The weight carriage of a lat pulldown slides on a 44.45 mm square mast. This part is its body, and joins two guide liners to the plate that carries the weights.

- Liners: one in each end. A 47.8 mm square skirt goes 20 mm in, and a 20 mm collar stays outside. Their bores are tightest level with this part's ends, and guide there.
- Each liner has two 7.6 mm pegs on opposite sides, 11 mm from the end, that must snap into the part.
- A steel plate, 55 mm wide, 120 mm high and 10 mm thick, is welded to one of the other sides.
- Load: 490 N, 233 mm from the mast's axis.
- The carriage must slide down by itself with a friction of up to 0.25.
- Every millimetre of length is lost from the stroke.
- 20,000 a year, indoors.

Friction and the plate set the length. An off-centre weight jams unless the guides stand at least 2 x 0.25 x 233 = 117 mm apart, and the plate needs a little over 120 mm. I make the tube 137 mm: that is good for a friction of 0.29, and the plate has 8.5 mm of tube beyond it at each end. More length would only cost stroke.

Each liner then presses with 490 x 233 / 137 = 833 N, which is little for a closed square section. Stock mild steel tube, 50.8 mm square with a 1.5 mm wall, has just the 47.8 mm bore that the skirts need, so it is only sawn and drilled.

Four 8 mm holes, 11 mm from the ends, take the pegs. They lie in the two sides next to the plate, clear of its welds. Powder coating follows, before the liners go in.

The part in CadQuery (millimetres):

```python
"""Carriage tube."""

import cadquery as cq

INCH = 25.4
SQUARE = 2 * INCH
WALL = 1.5
PEG_D = 8
PEG_DOWN = 11
CARRIAGE_L = 137


def bar(width, radius):
    """A square bar along z with rounded corners."""
    return cq.Workplane("XY").rect(width, width).extrude(CARRIAGE_L).edges("|Z").fillet(radius)


tube = bar(SQUARE, 2 * WALL).cut(bar(SQUARE - 2 * WALL, WALL))

pegs = (
    cq.Workplane("XZ")
    .pushPoints([(0, z) for z in (PEG_DOWN, CARRIAGE_L - PEG_DOWN)])
    .circle(PEG_D / 2)
    .extrude(SQUARE, both=True)
)

result = tube.cut(pegs)
```
